The driven link of a robot arm bolts to this part, which also closes the greased gear of the joint. We need 1,500 a year.

Heights are from its seat on the gear's toothed ring, positive toward the link.

- Toothed ring: 59.95 mm across, 5.5 mm thick, with clearance holes at 20 places, 18° apart, on a 54 mm circle. M3 threads 6 mm deep start at −5.5 mm.
- A fixed bearing lip, 66 to 68 mm across, ends at −5.5 mm.
- Inside, a disc 31.6 mm across turns up to 1 mm high, and its screw head, 7.6 mm across, up to 3.2 mm.
- Link: 45 mm H7 bore, 3.5 mm deep; M3 screws at sixteen of the 20 places. The four quarter places are free for the joint's own use.
- 56 N m of torque and 34 N m of tilt.
- The gear must stay closed when no link is fitted.

Torque passes by friction between clamped faces: sixteen M3 screws at 2.5 kN hold 16 × 2.5 kN × 0.10 × 27 mm = 108 N m. The flange is only squeezed between link and gear, so 6061 is strong enough, and turning gives true faces and pilot.

Round the screws it is 5 mm thick. At the four quarter places, counterbores 3.4 mm deep sink M3x12 cap screws, which enter their threads 4.9 mm and keep the gear shut without a link.

A skirt 3 mm long, bored 60 mm, centres on the toothed ring and stops 2.5 mm above the fixed lip. The pocket inside is 4 mm deep, 0.8 mm clear of the turning screw head. Above it a dish leaves a 2 mm floor, with a conical boss in the middle.

The pilot is 44.988 mm across and 3 mm high. A groove 0.75 mm deep holds a 1 mm O-ring against the toothed ring.

The part in CadQuery (millimetres):

```python
"""Output flange."""

import cadquery as cq

LINK_PILOT_PLAY = 0.012  # off the diameter of the link's pilot: the middle of h7
EDGE = 0.2  # broken edges
LEAD_IN = 0.4
DRILL_POINT = 118
CLEARANCE = {2.5: 2.9, 3: 3.4}
CORD, RING_GROOVE_W, RING_GROOVE_DEPTH = 1, 1.4, 0.75  # O-rings, squeezed 25 %
FLANGE_RING_D = 46
SPLINE_D = 60
FLANGE_D, FLANGE_L, FLANGE_EDGE = 64, 8, 0.4
OUT_PCD, OUT_M, OUT_PLACES = 54, 3, 20
OUT_CBORE_D, OUT_CBORE_DEPTH, HOLE_EDGE = 6, 3.4, 0.2
OUT_PILOT_D, OUT_PILOT_L = 45, 3  # h7 pilot for the driven link
DISH_D, DISH_DEPTH, BOSS_D = 41, 2, 19  # both cones are at 45 degrees
SKIRT_L = 3
POCKET_D = 42
POCKET_DEPTH = 4
FLANGE_T = FLANGE_L - SKIRT_L
FLANGE_TOP = FLANGE_T + OUT_PILOT_L
PILOT_R = (OUT_PILOT_D - LINK_PILOT_PLAY) / 2

flange = (
    cq.Workplane("XZ")
    .moveTo(0, POCKET_DEPTH)
    .lineTo(0, FLANGE_TOP)
    # dish
    .lineTo(BOSS_D / 2, FLANGE_TOP)
    .line(DISH_DEPTH, -DISH_DEPTH)
    .lineTo(DISH_D / 2 - DISH_DEPTH, FLANGE_TOP - DISH_DEPTH)
    .line(DISH_DEPTH, DISH_DEPTH)
    # pilot and front
    .lineTo(PILOT_R - LEAD_IN, FLANGE_TOP)
    .line(LEAD_IN, -LEAD_IN)
    .lineTo(PILOT_R, FLANGE_T)
    .lineTo(FLANGE_D / 2 - FLANGE_EDGE, FLANGE_T)
    .line(FLANGE_EDGE, -FLANGE_EDGE)
    # rim
    .lineTo(FLANGE_D / 2, EDGE - SKIRT_L)
    .line(-EDGE, -EDGE)
    # bore and pocket
    .lineTo(SPLINE_D / 2 + LEAD_IN, -SKIRT_L)
    .line(-LEAD_IN, LEAD_IN)
    .lineTo(SPLINE_D / 2, 0)
    .lineTo(POCKET_D / 2 + EDGE, 0)
    .line(-EDGE, EDGE)
    .lineTo(POCKET_D / 2, POCKET_DEPTH)
    .close()
    .revolve(360, (0, 0, 0), (0, 1, 0))
)

seal_groove = (
    cq.Workplane("XY")
    .circle((FLANGE_RING_D + CORD + RING_GROOVE_W) / 2)
    .circle((FLANGE_RING_D + CORD - RING_GROOVE_W) / 2)
    .extrude(RING_GROOVE_DEPTH)
)
flange = flange.cut(seal_groove)

result = (
    flange.copyWorkplane(cq.Workplane("XY", origin=(0, 0, FLANGE_T)))
    .polarArray(OUT_PCD / 2, 0, 360, OUT_PLACES)
    .cskHole(CLEARANCE[OUT_M], CLEARANCE[OUT_M] + 2 * HOLE_EDGE, DRILL_POINT, FLANGE_T)
    .polarArray(OUT_PCD / 2, 0, 360, 4)
    .cskHole(OUT_CBORE_D, OUT_CBORE_D + 2 * HOLE_EDGE, DRILL_POINT, OUT_CBORE_DEPTH)
)
```
